- Holds a slot sensor on the outside of a linear axis, where it can be shifted along.
- The wall has a T-slot, 5.2 wide at its mouth, for M3 slot nuts.
- Sensor: ears 26 x 8, 3 thick, with 3.2 mm holes 19 apart along the slot. The middle of its 5 mm gap is 6.7 from its seat.
- A moving blade passes through the gap, 8.5 to 10 from the wall.
- Another slot, with its mouth from 9.6 to 12.4 above the T-slot's middle, takes a second sensor and must stay open.
- Dry indoor use; one per axis, 400 a year.

The blade's middle is 9.25 from the wall and the gap's is 6.7 from the sensor's seat, so the sensor must stand about 2.5 off the wall. A flat 3 mm plate does that, with 1.3 and 2.2 left beside the blade, and needs no bend. It is laser-cut from DC01, then tapped.

Three millimetres of steel also give M3 six turns of thread, so the sensor screws straight onto the plate at ±9.5. The plate's own screws go through 3.4 mm holes at ±18.5 into the slot nuts. Their heads clear the sensor's ears by 2.7, so the whole bracket can be loosened and moved with the sensor on it.

At 14 high it ends 7 above the T-slot's middle, below the second slot's mouth. Its length is 48, and the corners are rounded.

The part in CadQuery (millimetres):

```python
"""Sensor bracket, drawn lying flat: its wall side is z = 0, and the T-slot's middle runs along the y axis."""

import cadquery as cq

CLEARANCE = {2: 2.4, 3: 3.4, 4: 4.5, 5: 5.5, 6: 6.6, 8: 9}
SENSOR_HOLES_Y = (-9.5, 9.5)
BRACKET_L, BRACKET_H, BRACKET_T, BRACKET_HOLES_Y = 48, 14, 3, (-18.5, 18.5)
FLAG_CORNER_R = 2

bracket = (
    cq.Workplane("XY")
    .rect(BRACKET_H, BRACKET_L)
    .extrude(BRACKET_T)
    .edges("|Z")
    .fillet(FLAG_CORNER_R)
)
bracket = (
    bracket.faces(">Z")
    .workplane(origin=(0, 0, BRACKET_T))
    .pushPoints([(0, y) for y in BRACKET_HOLES_Y])
    .hole(CLEARANCE[3])
)
bracket = (
    bracket.faces(">Z")
    .workplane(origin=(0, 0, BRACKET_T))
    .pushPoints([(0, y) for y in SENSOR_HOLES_Y])
    .hole(3)
)

result = bracket
```
